One shaft ties a hand lever to the drive and the cutter of a tape dispenser. Positions are along the shaft from the machine's middle, plus to the right.

It turns in two bushes of 12 mm bore. Their inner flanges face each other at ±74.5 and their outer ends are at ±82.5. Between them sit a cam, a feed wheel, a pinion and a gear, all with 14 mm bores. Wheel and pinion run free on the shaft. Cam and gear turn with it, through 5 mm cross pins at -63 and +57.5, both in one plane.

Outside the right bush a disc turns freely up to 104. Its moulded bore narrows outward from 12.7 to 12.1 mm. The lever's hub, with a 9.1 mm square hole, fills 104 to 120 and must be held tight endways.

Torque reaches 11 N m. Pulling hard against the stop adds up to 400 N of side load at 120. Half a turn per stroke, dry, 2,000 a year.

Torque and side load are modest, and most of the work is steps and seats. I turn it from 11SMnPb30 bar, which cuts freely, then mill the flats, drill the pin holes and plate it with zinc.

The middle is 13.92 mm across, so the free wheels have 0.08 mm of play. It ends in shoulders at ±74.3, which leaves 0.2 mm to each bush flange and locates the shaft endways. The journals are 11.92 mm. The side load bends the right one with 400 N × 41.5 mm = 16.6 N m, about 100 MPa.

From 104 outward the shaft is milled to a 9 mm square for the lever. Torque there gives about 73 MPa. The step behind the square is the lever's endstop. The square stops at 119.8, just inside the hub's face, so a nut on the M8 thread beyond it clamps the hub and not the shaft.

Two 5 mm cross holes take the pins.

The model, in FreeCAD:

```python
"""Main shaft."""

import FreeCAD as App
import Part
from FreeCAD import Vector

PLAY = 0.08
HALF = 77.5
LEVER_X = 107
LEVER_SPLIT = 13
HUB_BOSS = 3
KNOB_X = LEVER_X + LEVER_SPLIT
SHAFT_D, JOURNAL, FLATS, SHAFT_ENDS = 14, 12, 9, (-83, 132)
SHOULDER = HALF - 3.2
NUT_SEAT = KNOB_X - 0.2
CAM_X = -65
GEAR_X = 53
PIN_X = (CAM_X + 2, GEAR_X + 4.5)
PIN_D = 5

r, j, seat, (left, right) = (SHAFT_D - PLAY) / 2, (JOURNAL - PLAY) / 2, NUT_SEAT, SHAFT_ENDS

profile = [
    (0, left), (j - 0.5, left), (j, left + 0.5), (j, -SHOULDER), (r, -SHOULDER), (r, SHOULDER), (j, SHOULDER), (j, seat),
    (3.1, seat), (3.1, seat + 1.5), (4, seat + 1.5), (4, right - 0.8), (3.2, right), (0, right),  # M8
]
points = [Vector(x, 0, z) for x, z in profile]
shaft = Part.Face(Part.makePolygon(points + points[:1])).revolve(Vector(0, 0, 0), Vector(0, 0, 1), 360)


def square_bar(side):
    start = LEVER_X - HUB_BOSS
    return Part.makeBox(side, side, right - start, Vector(-side / 2, -side / 2, start))


flats = square_bar(SHAFT_D).cut(square_bar(FLATS))
pins = [Part.makeCylinder(PIN_D / 2, SHAFT_D, Vector(-SHAFT_D / 2, 0, x), Vector(1, 0, 0)) for x in PIN_X]

result = shaft.cut(flats).cut(pins)
Part.show(result)
```
